This is the lower half of a switch box that reports a valve's position. Datum: shaft axis at the joint with the cover; x right, y back, depths downward.

- Cover: 114 × 86 mm with bowed sides, centred at x = 12. Its M5 screws stand at x = −39 and 63, y = ±38, with their threads 5 to 13 mm deep.
- Shaft: 9.92 mm, O-ring at 22.5, clips facing each other at 17 and 28.6. It enters from above.
- Bracket: flat plate at 30.5, reaching x = ±28.5, with four M6 bolts on a 50 mm circle at 45 degrees, entering 8 mm.
- Microswitches: seat at 16, M3 screws at (−20.9, −11.1) and (−31.2, 11.1).
- Terminal strip: seat at 14, M3 screws at x = 33, y = ±16.
- Two M20 × 1.5 cable entries, front and rear, for 8 mm studs; one M4 earth screw.

IP65, hosed down, 0 to 50 °C. 3,000 a year.

So many seats at different heights, in one tight tub, call for a casting. I choose die-cast A380, 3 mm thick with draft, painted black. Bores and threads are machined afterwards. The cable entries' outer faces run 28.5 mm along the die's draw, and upright they would drag in it. So they have 1.5 degrees of draft, and are cast from 1 mm proud at the joint to 0.25 mm at the bottom. When the M20 threads are cut, they are spot-faced back to y = ±43, 28 mm across. That gives room to turn a gland's 24 mm hexagon, 27.7 mm over its corners, and shaves 0.3 mm off the lugs beside them.

The floor has two levels. An M20 entry centred 16 mm down reaches 26 mm, so the right side is a trough 28 mm deep inside. Its underside, at 31 mm, is lower than the bracket's plate, so it gets its full depth only beside the plate. Over the plate the floor is only 18 mm deep, and four bosses reach down to the bracket.

The shaft's hub is 11 mm long, which leaves 0.6 mm of float between the clips. A cone at its top leads the O-ring into the 10 mm bore.

Water must not follow the screws. The M3, M4 and M6 holes end blind in their bosses, and the cover's screws stand in lugs outside the seal. The seal is a 2 mm cord in a groove 1.55 mm deep, so it is squeezed by 22%.

The part in build123d (millimetres):

```python
"""Box base."""

from functools import cache
from math import cos, radians, sin, tan
from build123d import *

VALVE_Z = 66
PAD_TOP = 120
TOP = 69.5
BOTTOM = 64
GROOVE_W = 2.5
GROOVE_DEPTH = 1.55
ACTUATOR_Z = VALVE_Z + PAD_TOP + BOTTOM
DECK_Z = ACTUATOR_Z + TOP
BRIDGE_H = 32
BOX_Z = DECK_Z + 62.5
BOX_X, BOX_L, BOX_W, BOX_BULGE, BOX_CORNER, RIM_W, WALL = 12, 104, 76, 5, 14, 6, 3
LUGS = [(BOX_X + x, y) for x in (-51, 51) for y in (-38, 38)]
LUG_D = 13
LUG_DEPTH = 19
LUG_BORE = 5.8
LUG_BORE_DEPTH = 5
BOX_BOTTOM, TROUGH_BOTTOM, BOX_FEET_Z, BOX_FEET = -21, -31, DECK_Z + BRIDGE_H - BOX_Z, 50
ENTRY_X, ENTRY_Z, ENTRY_FACE, ENTRY_THREAD = 46, -16, 43, 20
ENTRY_STOCK, ENTRY_SPOT = 1, 28  # cast proud at the joint, then spot-faced
SHAFT_D = 10
HUB_BOTTOM = -28
HUB_TOP = -17
SWITCH_X = -26
SWITCH_Z = -16
SWITCH_HOLES = [(SWITCH_X + 5.15, -11.1), (SWITCH_X - 5.15, 11.1)]  # V3 microswitch, holes 22.2 x 10.3
STRIP_X = 33
STRIP_Z = -14
STRIP_PITCH = 8
EARTH = (8, -25)
EARTH_Z = -9
STRIP_HOLES = [(STRIP_X, y * STRIP_PITCH) for y in (-2, 2)]
CUT = Mode.SUBTRACT
FRONT, END = Plane.XZ, Plane.YZ  # their z points to -y and to +x
PITCHES = {3: 0.5, 4: 0.7, 5: 0.8, 6: 1, 8: 1.25, 10: 1.5}


def polar(r, angle):
    return r * cos(radians(angle)), r * sin(radians(angle))


def four(circle):
    return [polar(circle / 2, a) for a in range(45, 360, 90)]


def figure(points):
    """A face through corners (u, v) or (u, v, radius)."""
    with BuildSketch() as s:
        with BuildLine():
            Polyline([p[:2] for p in points], close=True)
        make_face()
        for r in {p[2] for p in points if len(p) == 3}:
            fillet([s.vertices().sort_by_distance((*p[:2], 0))[0] for p in points if p[2:] == (r,)], r)
    face = s.face()
    return face if face.normal_at().Z > 0 else -face


def prism(shape, z0, z1, plane=Plane.XY, mode=Mode.ADD, draft=0):
    """Feature: a sketch extruded from z0 to z1, narrowing by the draft."""
    for face in shape.faces():
        solid = extrude(face if face.normal_at().Z > 0 else -face, abs(z1 - z0), taper=draft, mode=Mode.PRIVATE)
        add(plane.offset(z0).location * (solid if z1 > z0 else solid.mirror(Plane.XY)), mode=mode)


def rod(d, z0, z1, at=((0, 0),), plane=Plane.XY, mode=Mode.ADD, draft=0):
    """Feature: round bosses from z0 to z1, narrowing by the draft."""
    h = abs(z1 - z0)
    with Locations([plane.location * Pos(u, v, (z0 + z1) / 2) * Rot(0 if z1 > z0 else 180, 0, 0) for u, v in at]):
        if draft:
            Cone(d / 2, d / 2 - h * tan(radians(draft)), h, mode=mode)
        else:
            Cylinder(d / 2, h, mode=mode)


def hole(d, z0, z1, at=((0, 0),), plane=Plane.XY, draft=0):
    rod(d, z0, z1, at, plane, CUT, draft)


def tapped(d, z0, z1, at, plane=Plane.XY, run_out=2):
    """Feature: blind threads from z0 to z1, drilled run_out pitches deeper."""
    hole(d, z0, z1, at, plane)
    hole(core_size(d), z0, z1 + run_out * PITCHES[d] * (1 if z1 > z0 else -1), at, plane)


def core_size(d):
    return round(d - PITCHES[d] + 0.001, 1)


@cache
def box_outline(inset=0):
    """Four shallow arcs with round corners."""
    with BuildSketch() as s:
        Circle(BOX_L)
        for way, (across, chord) in zip(range(0, 360, 90), 2 * [(BOX_L, BOX_W), (BOX_W, BOX_L)]):
            r = chord**2 / (8 * BOX_BULGE) + BOX_BULGE / 2
            with Locations(Pos(polar(across / 2 + BOX_BULGE - r, way)) * Rot(0, 0, way + 180)):
                Circle(r - inset, mode=Mode.INTERSECT)
        fillet(s.vertices(), BOX_CORNER - inset)
    return Pos(BOX_X, 0) * s.face()


@cache
def base_tub(inset, wall=0):
    """The base's outside, or with wall its inside."""
    left, right = BOX_X - BOX_L / 2 - BOX_BULGE + wall, BOX_X + BOX_L / 2 + BOX_BULGE - wall
    shallow, deep = BOX_BOTTOM + wall, TROUGH_BOTTOM + wall
    with BuildPart() as p:
        prism(box_outline(inset), 0, TROUGH_BOTTOM, draft=1.5)
        prism(figure([(left, 1), (left, shallow, 12 - wall), (24 + wall / 2, shallow, 2 + wall), (30 + wall / 2, deep, 5 - wall), (right, deep, 20 - wall), (right, 1)]), -BOX_W, BOX_W, FRONT, Mode.INTERSECT)
    return p.part


def entry_boss():
    return figure([(ENTRY_X - 12.8, 0), (ENTRY_X - 12.1, ENTRY_Z - 12.5, 12), (ENTRY_X + 12.1, ENTRY_Z - 12.5, 12), (ENTRY_X + 12.8, 0)])


def base_casting():
    with BuildPart() as p:
        add(base_tub(RIM_W - WALL))
        prism(box_outline(), 0, -5, draft=2)
        for way in (-1, 1):
            prism(entry_boss(), way * 34, way * (ENTRY_FACE + 2), FRONT)
            drafted = [(-way * (ENTRY_FACE + ENTRY_STOCK + z * tan(radians(1.5))), z) for z in (1, TROUGH_BOTTOM)]
            prism(figure([*drafted, (-way * 50, TROUGH_BOTTOM), (-way * 50, 1)]), ENTRY_X - 15, ENTRY_X + 15, END, CUT)  # the outer face leaves the die freely
        rod(LUG_D, 0, -LUG_DEPTH, LUGS, draft=1.5)
        rod(10, 0, 4 - LUG_DEPTH, [(BOX_X + 0.92 * (x - BOX_X), 0.89 * y) for x, y in LUGS], draft=1.5)
        rod(12, BOX_BOTTOM + 1, BOX_FEET_Z, four(BOX_FEET), draft=2)
        rod(17, BOX_BOTTOM + 1, HUB_BOTTOM, draft=3)
        rod(8, BOX_BOTTOM + 1, BOX_BOTTOM - 8, SWITCH_HOLES, draft=3)
        add(base_tub(RIM_W, WALL), mode=CUT)
        rod(17, BOX_BOTTOM + 1, HUB_TOP, draft=3)
        rod(8, BOX_BOTTOM + 1, SWITCH_Z, SWITCH_HOLES, draft=3)
        rod(10, BOX_BOTTOM + 1, SWITCH_Z - 0.2, four(BOX_FEET), draft=3)
        rod(8, TROUGH_BOTTOM + 2, STRIP_Z, STRIP_HOLES, draft=2)
        rod(9.5, BOX_BOTTOM + 1, EARTH_Z, [EARTH], draft=3)
        hole(7, -LUG_DEPTH, 5 - LUG_DEPTH, LUGS, draft=3)
        hole(LUG_BORE, 0, -LUG_BORE_DEPTH, LUGS, draft=2)
        hole(SHAFT_D + 1.4, HUB_TOP, HUB_TOP - 2.5, draft=30)
        prism(box_outline((RIM_W - GROOVE_W) / 2) - box_outline((RIM_W + GROOVE_W) / 2), 0, -GROOVE_DEPTH, mode=CUT)
    return p.part


BASE_THREADS = [(5, LUGS, 0, 16), (4, [EARTH], EARTH_Z, 6.5), (3, STRIP_HOLES, STRIP_Z, 6), (3, SWITCH_HOLES, SWITCH_Z, 5.5)]
FEET_DEPTH = 9.5

with BuildPart() as p:
    add(base_casting())
    hole(SHAFT_D, HUB_BOTTOM, HUB_TOP)
    for d, places, top, depth in BASE_THREADS:
        tapped(d, top, top - depth, places)
    tapped(6, BOX_FEET_Z, BOX_FEET_Z + FEET_DEPTH, four(BOX_FEET))
    for way in (-1, 1):
        hole(ENTRY_SPOT, way * (ENTRY_FACE + 2), way * ENTRY_FACE, [(ENTRY_X, ENTRY_Z)], FRONT)
        hole(ENTRY_THREAD, way * ENTRY_FACE, way * 30, [(ENTRY_X, ENTRY_Z)], FRONT)

result = p.part
```
